- Finishes the face round two signal lamps in a robot's corner, hiding the floor of their plastic housing.
- Datum: on the housing's floor, x outward, y up.
- Floor corners: (2.4, 116), (92, 59), (92, -81) and (2.4, -109), the outer two rounded by 23 mm. Walls rise on all sides but x = 2.4, with a 1.5 mm round at their foot.
- Lamps: 62 mm across, tilted 17° to the floor. Their axes pass through (51, 35) and (51, -52) at 6 mm above it.
- M3 screws with nuts behind the floor at (16, 66), (80, -9) and (17, -94).
- Half of the housings are mirror images.
- Rain and washing; no load but a hand's touch.
- 480 a year.

Half of the places are mirrored, so the plate is kept flat, with nothing on one side only. Turned over, it fits the other hand, and one part covers all 480.

The lamps' tilt sets the holes. Cut at 17°, a 62 mm lamp is 32.5 mm from its middle to its far edge, and at the floor that middle has moved by 1.9 mm. That makes 34.4 mm, so the holes are 69 mm across.

The outline stays about 2 mm inside the housing's walls, clear of the round at their foot, and is flush at the open side. The narrowest strip beside a lamp is then just under 4 mm. In 2 mm aluminium sheet that is stiff enough, since it lies on the floor.

The plate is laser-cut, tumbled to take the sharpness off its edges, and powder coated against the weather.

The model, in build123d:

```python
"""Lamp plate."""

import math
from build123d import *

def sin(degrees):
    return math.sin(math.radians(degrees))


def cos(degrees):
    return math.cos(math.radians(degrees))


def tan(degrees):
    return math.tan(math.radians(degrees))


CLEAR = {3: 3.4, 4: 4.5, 5: 5.5, 6: 6.6, 8: 9}  # clearance holes, ISO 273
THIN = 2
WALL = 3
SEAM_Y, SEAM_Z, SEAM_HALF = -411, 901, 150
FRONT_LEAN = 17
SIDE_LEAN = 10
GAP = 1.5
ROOT_R = WALL / 2


def front_y(z):
    return SEAM_Y + (z - SEAM_Z) * tan(FRONT_LEAN)


def side_x(z):
    return SEAM_HALF + (SEAM_Z - z) * tan(SIDE_LEAN)


SHELL_REF = 250
SHELL_DRAFT = 3
SHELL_SET_BACK = 76
DECK_FALL = 17
TAIL_LEAN = 7
SHELL_STEP = (74, 772)
SHELL_TAIL_Y = 488
SHELL_TAIL_Z = SHELL_STEP[1] - (SHELL_TAIL_Y - SHELL_STEP[0]) * tan(DECK_FALL)
LAMP_Z, LAMP_WINDOW = 487, [(0, 118), (95, 57, 28), (95, -89, 28), (0, -118)]
LAMPS = [(51, 35), (51, -52)]
LAMP_D = 62
LAMP_SUNK = 14
LAMP_SCREWS = [(16, 66), (80, -9), (17, -94)]


def outline(*corners):
    """A flat polygon; a corner (x, y, r) is rounded."""
    with BuildSketch() as sketch:
        Polygon(*[corner[:2] for corner in corners], align=None)
        for x, y, r in (corner for corner in corners if len(corner) == 3):
            fillet(sketch.vertices().sort_by_distance((x, y, 0))[0], r)
    face = sketch.face()
    return Sketch([face if face.normal_at().Z > 0 else -face])


def inset_by(sketch, amount):
    return offset(sketch, -amount, kind=Kind.INTERSECTION, mode=Mode.PRIVATE) if amount else sketch


def lamp_plane(end, side=1):
    """The front (end -1) or rear (end 1) face of the robot's side cover, in which the housing sits: the origin on its inner edge, y up that edge."""
    lean = FRONT_LEAN if end < 0 else TAIL_LEAN
    y = front_y(LAMP_Z) + SHELL_SET_BACK if end < 0 else SHELL_TAIL_Y + (SHELL_TAIL_Z - LAMP_Z) * tan(TAIL_LEAN)
    x = side_x(LAMP_Z) + GAP
    normal = Vector(side * sin(SHELL_DRAFT), end * cos(SHELL_DRAFT) * cos(lean), cos(SHELL_DRAFT) * sin(lean))
    edge = normal.cross(Vector(side * cos(SIDE_LEAN), 0, sin(SIDE_LEAN))).normalized()
    edge *= math.copysign(1, edge.Z)
    return Plane((side * x, y + end * (SHELL_REF - x) * tan(SHELL_DRAFT) / cos(lean), LAMP_Z), x_dir=edge.cross(normal), z_dir=normal)


def lamp_window(hand, grow, past=0):
    """The lamp cluster's outline, larger by grow, and carried past the side cover's inner edge."""
    (_, top), upper, lower, (_, low) = LAMP_WINDOW
    reach = 30
    with BuildSketch() as window:
        add(inset_by(outline((-reach * hand, top + reach * (top - upper[1]) / upper[0]), (hand * upper[0], *upper[1:]), (hand * lower[0], *lower[1:]),
                             (-reach * hand, low + reach * (low - lower[1]) / lower[0])), -grow))
        with Locations((hand * (100 - past), 0)):
            Rectangle(200, 400, mode=Mode.INTERSECT)
    return window.sketch


def lamp_axis(hand):
    """The lamps look level out of the leaning front, and their housing's mould opens the same way."""
    plane = lamp_plane(-1, hand)
    return plane.to_local_coords(plane.origin + Vector(0, -1, 0))


shift = lamp_axis(1) * ((WALL / 2 - LAMP_SUNK - THIN / 2) / lamp_axis(1).Z)
with BuildPart() as plate:
    with BuildSketch():
        with Locations((shift.X, shift.Y)):
            add(lamp_window(1, -5 - ROOT_R, past=-1))  # clear of the round at the housing's floor
        with Locations(*LAMPS):
            Circle(LAMP_D / 2 + 3.5, mode=Mode.SUBTRACT)
        with Locations(*LAMP_SCREWS):
            Circle(CLEAR[3] / 2, mode=Mode.SUBTRACT)
    extrude(amount=THIN)

result = plate.part
```
